The lowest structural part of an indoor delivery robot ties its running gear together. x runs from the centre line, y forward from the datum, in mm.

- Top face 35.35 above the floor; keep 25 clear below the plate.
- Two uprights at x = ±100.7: M6 screws from below at y = 94 and 118, 4 mm dowels at y = 82 and 130. Each foot pulls outward with 210 N.
- Castor bracket: M6 at x = ±32, y = -194 and -142.
- Battery, 6.5 kg, centred on the datum: M6 at (±50, 118).
- Dock bracket: M6 at (±32, 208).
- Axle-clamp screws above (±132, 41) and (±132, 79) must be reached from below.
- Castors sweep a 63 radius about (±135, -168) and about (±132, 206); the front ones also move 8 rearward.
- Rubber stops, 20 x 18, stand at (±132, 16).
- Shocks triple the loads. Dry indoor use. 500 a year.

The running gear bolts to this plate, so hole positions matter more than strength. I laser-cut it from 6.35 mm S235, ream the dowel holes in one jig and zinc plate it. The thickness gives an M6 thread six full turns, so eight screws need no nuts underneath.

The outline is a cross: 300 x 250 mm where the uprights and stops stand, and a spine 132 x 454 mm that passes between the castors. Four arcs of 65 mm radius clear their sweep by 2 mm.

The battery's 64 N, tripled, on a 250 mm span gives 12 N m. On the spine's 887 mm³ that is 13 MPa, so strength is no issue.

Four 12 mm holes let a key reach the axle clamps, and a wheel can be changed without lifting the plate off.

CAD program (build123d, mm):

```python
"""Chassis plate."""

from build123d import *

SLAB = 6.35
M6_FREE = 6.6
BASE_Y = 7
CHASSIS_CROSS, CHASSIS_CROSS_Y, CHASSIS_SPINE = (300, 250), 15, (132, 454)
VALLEY_HOLES = (64, 52)
CASTOR_X, CASTOR_Y = 135, -168
CASTOR_ROOM = 65
CASTOR_SWING = 8  # the rocker swings a front castor this far each way
WHEEL_Y = 60
ROCKER_X = 132
ROCKER_W = 32
FRONT_CASTOR_Y = 206
CAP_SCREW_Y = 19
END_PLAY = 0.6
COLLAR_T = 2
ROCKER_FLANGE = 3
UPRIGHT = (20, 80)
UPRIGHT_SCREW_YS = (94, 118)
DOWEL_YS = (82, 130)
JOURNAL_L = ROCKER_W + 2 * ROCKER_FLANGE + END_PLAY
UPRIGHT_X = ROCKER_X - JOURNAL_L / 2 - COLLAR_T - UPRIGHT[0] / 2
BATTERY = (170, 220, 100)
DOCK_FOOT_Y = 196
PEG_D = 4
PEG_HOLE = PEG_D - 0.03


def pair(x, *ys):
    """Points at -x and +x for each y."""
    return [(side * x, y) for y in ys for side in (-1, 1)]


def grid(size, centre=(0, 0)):
    """The four corners of a hole pattern."""
    return [(centre[0] + x, centre[1] + y) for x, y in pair(size[0] / 2, -size[1] / 2, size[1] / 2)]


def shifted(spots, y):
    return [(u, v + y) for u, v in spots]


REAR_CASTORS, FRONT_CASTORS = pair(CASTOR_X, CASTOR_Y), pair(ROCKER_X, FRONT_CASTOR_Y)
UPRIGHT_SCREWS = pair(UPRIGHT_X, *UPRIGHT_SCREW_YS)
DOWELS = pair(UPRIGHT_X, *DOWEL_YS)
VALLEY_SCREWS = grid(VALLEY_HOLES, (0, CASTOR_Y))
BATTERY_SCREWS = pair(50, BATTERY[1] / 2 + 8)
DOCK_FOOT_SCREWS = pair(32, DOCK_FOOT_Y + 12)


def circles(d, spots):
    """Holes in the sketch that is being drawn."""
    with Locations(*spots):
        Circle(d / 2, mode=Mode.SUBTRACT)


with BuildPart() as plate:
    with BuildSketch() as sketch:
        with Locations((0, CHASSIS_CROSS_Y)):
            Rectangle(*CHASSIS_CROSS)
        with Locations((0, BASE_Y)):
            Rectangle(*CHASSIS_SPINE)
        with Locations(*REAR_CASTORS, *shifted(FRONT_CASTORS, -CASTOR_SWING)):
            Circle(CASTOR_ROOM, mode=Mode.SUBTRACT)
        fillet(sketch.vertices(), 4)
        circles(M6_FREE, UPRIGHT_SCREWS)
        circles(PEG_HOLE, DOWELS)
        circles(12, pair(ROCKER_X, WHEEL_Y - CAP_SCREW_Y, WHEEL_Y + CAP_SCREW_Y))  # a key reaches the axle clamps through these
        circles(6, VALLEY_SCREWS + BATTERY_SCREWS + DOCK_FOOT_SCREWS)
    extrude(amount=SLAB)

result = plate.part
```
